- Turns a robot's neck shaft from a servo 80 mm away, at 1:1. Heights are from the bearing housing's top face, upward, in mm.
- Belt: 5 mm pitch HTD, 320 long, 9 wide, its lower edge at 5.05. The servo's pulley keeps it from climbing.
- Shaft: 25 across, with a shoulder at 15.5.
- Bearing: 25 × 37, its inner ring's upper face at −4, inside a 32 bore. The ring must be held against the shaft's shoulder.
- A hardened 3 mm pin, pressed into the shaft's collar 20 from the axis, reaches down to −2.5 and runs in a stop slot of the housing.
- Torque: 1 N m at most, both ways, over 160 degrees.
- One in each robot, 24 a year.

The belt's length gives the teeth: (320 − 2 × 80) / 5 = 32, so the outside is 49.8 mm. At 24 a year I turn it from 6061 bar and mill the grooves. Sharp mouths would bite some 0.1 mm into the belt, whose teeth widen at the root with a radius of about 0.4 mm, so both edges of each groove are rounded to 0.4 mm.

It also serves as the spacer between bearing and shaft shoulder: 19.5 mm long, with a 28.5 mm hub that enters the housing's bore and presses on the inner ring alone. The bore is 25.05 mm.

The stop pin is there anyway, so it drives the shaft too, through a 3.1 mm hole. 1 N m at 20 mm is 50 N, and no key or set screw is needed. Between that hole and the nearest groove 1.25 mm of metal remains.

One flange is enough: 54 mm across and 1.5 thick, below the belt and 3 mm clear of the housing. The toothed face is 11 mm wide for the 9 mm belt.

CAD program (CadQuery, mm):

```python
"""Pan pulley."""

import math
import cadquery as cq

LEAD_IN = 0.5
BELT_PITCH = 5
PULLEY_W = 11
PITCH_LINE = 0.57
GROOVE_D = 3.2
GROOVE_DEPTH = 2.1
MOUTH_R = 0.4  # clears the root of the belt's teeth
PAN_TEETH = 32
PAN_BELT_Z = 4.5
PAN_STOP_R = 20
PAN_PIN = 3
PAN_FLANGE = (2, 1.5, 0.9)


def contour(steps, sense=1):
    """(radius, z) along steps of (diameter, from, to), with a lead-in on each edge that stands out; sense -1 for a bore."""
    points = []
    for k, (d, start, end) in enumerate(steps):
        for z, way, other in ((start, 1, k - 1), (end, -1, k + 1)):
            stands_out = not 0 <= other < len(steps) or (d - steps[other][0]) * sense > 4 * LEAD_IN
            points += [(d / 2 - sense * LEAD_IN, z), (d / 2, z + way * LEAD_IN)][::way] if stands_out else [(d / 2, z)]
    return points


def pulley_d(teeth):
    return round(teeth * BELT_PITCH / math.pi - 2 * PITCH_LINE, 1)


def toothed(teeth):
    """The outline of an HTD pulley; its grooves are round-bottomed slots with rounded mouths"""
    r = pulley_d(teeth) / 2
    return (
        cq.Sketch()
        .circle(r)
        .parray(r - GROOVE_DEPTH + GROOVE_D, 0, 360, teeth)
        .slot(GROOVE_D, GROOVE_D, mode="s")
        .reset()
        .vertices()
        .filter(lambda v: v.Center().Length > r - 0.1)  # the outermost corners, two to a groove
        .fillet(MOUTH_R)
        .reset()
    )


PAN_FLANGE_D, PAN_FLANGE_Z = round(pulley_d(PAN_TEETH)) + 2 * PAN_FLANGE[0], PAN_BELT_Z - PAN_FLANGE[1]
outside = [(28.5, -4, PAN_FLANGE_Z), (PAN_FLANGE_D, PAN_FLANGE_Z, PAN_BELT_Z),
           (pulley_d(PAN_TEETH) + 0.2, PAN_BELT_Z, PAN_BELT_Z + PULLEY_W)]  # 0.1 proud at the teeth, whose outline trims it
bore = [(25.05, -4, PAN_BELT_Z + PULLEY_W)]

teeth = cq.Workplane("XY", origin=(0, 0, PAN_BELT_Z)).placeSketch(toothed(PAN_TEETH)).extrude(PULLEY_W)
around_teeth = cq.Workplane("XY", origin=(0, 0, PAN_BELT_Z)).circle(PAN_FLANGE_D).extrude(PULLEY_W).cut(teeth)

result = (
    cq.Workplane("XZ")
    .polyline(contour(outside) + contour(bore, -1)[::-1])
    .close()
    .revolve(360, (0, 0, 0), (0, 1, 0))
    .cut(around_teeth)
    .faces(">Z")
    .workplane(origin=(PAN_STOP_R, 0, 0))
    .hole(PAN_PIN + 0.1)  # the stop pin also drives the shaft
)
```
